Grippers on a palletizing robot plug in at the wrist, where an air union (M14×1, 17 mm hexagon) and a signal socket (M16×1.5, 19 mm hexagon) need a holder that faces them forward, along the wrist's side. The wrist offers a milled pad, 24 mm high, with two M6 threads 18 mm apart in that direction; the pad ends 8 mm beyond the front one. Both fittings reach 16 mm back from their seats, their lines arrive from behind over the pad, and people will pull on the plugs with perhaps 200 N, in a dusty hall that is sometimes washed, on 300 robots a year.

Fittings that face forward on a pad that faces sideways call for an angle. It is cut from 6.35 mm S235 plate and bent once, with an inside radius of 8 mm. The plate gives the M14×1 union six turns of thread.

The leg's front face stands 30 mm ahead of the front screw, which keeps the bend clear of the pad's edge. The ports lie 26 mm above the pad, so the lines behind them pass over the screw heads. At 24 mm apart their hexagons don't touch, and a width of 52 mm leaves metal outside both.

The larger port's edge is under 4 mm from the bend, which would pull a finished thread out of shape. The ports are therefore drilled and tapped after bending. A pull of 200 N at 26 mm gives about 15 MPa.

The model, in build123d:

```python
"""Supply bracket. An angle on the wrist's side, drawn lying on its foot: the pad's face is z = 0, the leg's front face is x = 0, and y points up on the robot."""

from types import SimpleNamespace as Sizes
from build123d import *

CLEAR = {3: 3.4, 4: 4.5, 5: 5.5, 6: 6.6, 8: 9, 10: 11, 12: 13.5, 16: 17.5, 20: 22}
UNION = (14, 1)
TOOL_SOCKET = (16, 1.5)
SUPPLY = Sizes(at=(168, -22), foot=58, leg=40, height=52, thick=6.35, radius=8, screws=[(-48, 0), (-30, 0)], ports=(26, 12))      # the gripper's air and signals end here
DOWN = Rot(180, 0, 0)
STANDING = (Align.CENTER, Align.CENTER, Align.MIN)


def outline(*points):
    """A closed outline through (x, y); a third number rounds that corner, or chamfers it if negative."""
    if sum(a[0] * b[1] - a[1] * b[0] for a, b in zip(points, points[1:] + points[:1])) < 0:
        points = points[::-1]
    with BuildSketch() as s:
        Polygon(*[q[:2] for q in points], align=None)
        for x, y, *size in points:
            if size:
                corner = s.vertices().sort_by_distance((x, y, 0))[0]
                fillet(corner, size[0]) if size[0] > 0 else chamfer(corner, -size[0])
    return s.sketch


def spots(points, z=0, under=False, plane=Plane.XY):
    """A place at each point of a pattern; under: it looks the other way."""
    return [plane.location * Pos(x, y, z) * (DOWN if under else Rot()) for x, y in points]


def bore(diameter, z0, z1, points=((0, 0),), plane=Plane.XY):
    with Locations(*spots(points, min(z0, z1), plane=plane)):
        Cylinder(diameter / 2, abs(z1 - z0), align=STANDING, mode=Mode.SUBTRACT)


SUPPLY_PORTS = [Pos(0, way * SUPPLY.ports[1], SUPPLY.ports[0]) * Rot(0, 90, 0) for way in (1, -1)]

s, outer = SUPPLY, SUPPLY.radius + SUPPLY.thick
with BuildPart() as p:
    extrude(Plane.XZ * outline((-s.foot, 0), (0, 0, outer), (0, s.leg), (-s.thick, s.leg), (-s.thick, s.thick, s.radius), (-s.foot, s.thick)), s.height / 2, both=True)
    bore(CLEAR[6], 0, s.thick, s.screws)
    for (size, _), place in zip((UNION, TOOL_SOCKET), SUPPLY_PORTS):
        bore(size, -s.thick, 0, plane=Plane(place))

result = p.part
```
